- The spot on an outdoor charger's front where the user holds a card. It also carries the 13.56 MHz reader board.
- Datum: centre of the panel's opening, on the panel's outer face; z points inward.
- The panel is 3 mm thick polycarbonate. Its opening is 66.6 × 32.6 mm with 4.3 mm corners.
- Reader board: 124 × 44 mm, centred at x = 19, with 2.7 mm holes at x = ±38, y = 0 for 2.2 mm tapping screws. Its front needs at least 4 mm of free depth behind the window's back.
- A cap, 148 × 52 mm at its foot and centred at x = 27, is bonded on from behind and must seal against rain.
- The radio field must pass, and the card should get within 12 mm of the board.
- Sun, rain, −25 to 55 °C.
- Yearly need: 4,000.

The field has to pass, so metal is out. Moulded polycarbonate also matches the panel's expansion, which is kind to the bond between them.

The front pad is 66 × 32 mm, 0.3 mm clear of the opening all round, and 3 mm deep, so it ends flush with the panel. Behind it a flange of 152 × 56 mm and 2 mm thickness overlaps the panel by at least 11 mm for the adhesive. The flange extends to one side, because the board and its cap do, and leaves a 2 mm border round the cap's foot.

Pad and flange together would be 5 mm thick and would sink on the visible face. A recess from behind leaves 2 mm there.

Two bosses of 5.5 mm hold the board 9.5 mm behind the face, inside the 12 mm limit. Their 1.8 mm holes take the tapping screws and stop 1 mm short of the flange's front, so they don't break the seal.

The part in FreeCAD (millimetres):

```python
"""Reader window."""

import math
import FreeCAD as App
import Part
from FreeCAD import Vector

DRAFT = 1
PANEL_T = 3
WINDOW_W = 66
WINDOW_H = 32
READER_SCREW = 38
READER_Z = 9.5
CAP_X = 27
CAP_L = 148
CAP_W = 52
CAP_FOOT = PANEL_T + 2


def lean(height, draft=DRAFT):
    return abs(height) * math.tan(math.radians(draft))


def outline(width, length, corner, x, z):
    """Rectangle with round corners, centred on (x, 0) at height z."""
    dx, dy = width / 2 - corner, length / 2 - corner
    centres = [(x + dx, dy), (x - dx, dy), (x - dx, -dy), (x + dx, -dy)]
    arcs = [
        Part.makeCircle(corner, Vector(cx, cy, z), Vector(0, 0, 1), 90 * i, 90 * i + 90)
        for i, (cx, cy) in enumerate(centres)
    ]
    edges = []
    for i, arc in enumerate(arcs):
        following = arcs[(i + 1) % 4]
        edges += [arc, Part.makeLine(arc.Vertexes[-1].Point, following.Vertexes[0].Point)]
    return Part.Wire(edges)


def block(width, length, corner, z0, z1, draft, x=0):
    """Block that narrows by its draft from z0 to z1."""
    less = lean(z1 - z0, draft)
    return Part.makeLoft([
        outline(width, length, corner, x, z0),
        outline(width - 2 * less, length - 2 * less, corner - less, x, z1),
    ], True, True)


def post(d, z0, z1, draft, x):
    """Round boss that narrows by its draft from z0 to z1."""
    return Part.makeCone(d / 2, d / 2 - lean(z1 - z0, draft), z1 - z0, Vector(x, 0, z0))


bosses = [s * READER_SCREW for s in (-1, 1)]

part = block(WINDOW_W, WINDOW_H, 4, PANEL_T, 0, DRAFT)
part = part.fuse(block(CAP_L + 4, CAP_W + 4, 6, PANEL_T, CAP_FOOT, DRAFT, CAP_X))
part = part.cut(block(WINDOW_W - 4, WINDOW_H - 4, 3, CAP_FOOT, 2, 10))
part = part.multiFuse([post(5.5, CAP_FOOT, READER_Z, DRAFT, x) for x in bosses])
for x in bosses:
    part = part.cut(Part.makeCylinder(1.8 / 2, READER_Z - (PANEL_T + 1), Vector(x, 0, PANEL_T + 1)))

result = part.removeSplitter()
Part.show(result)
```
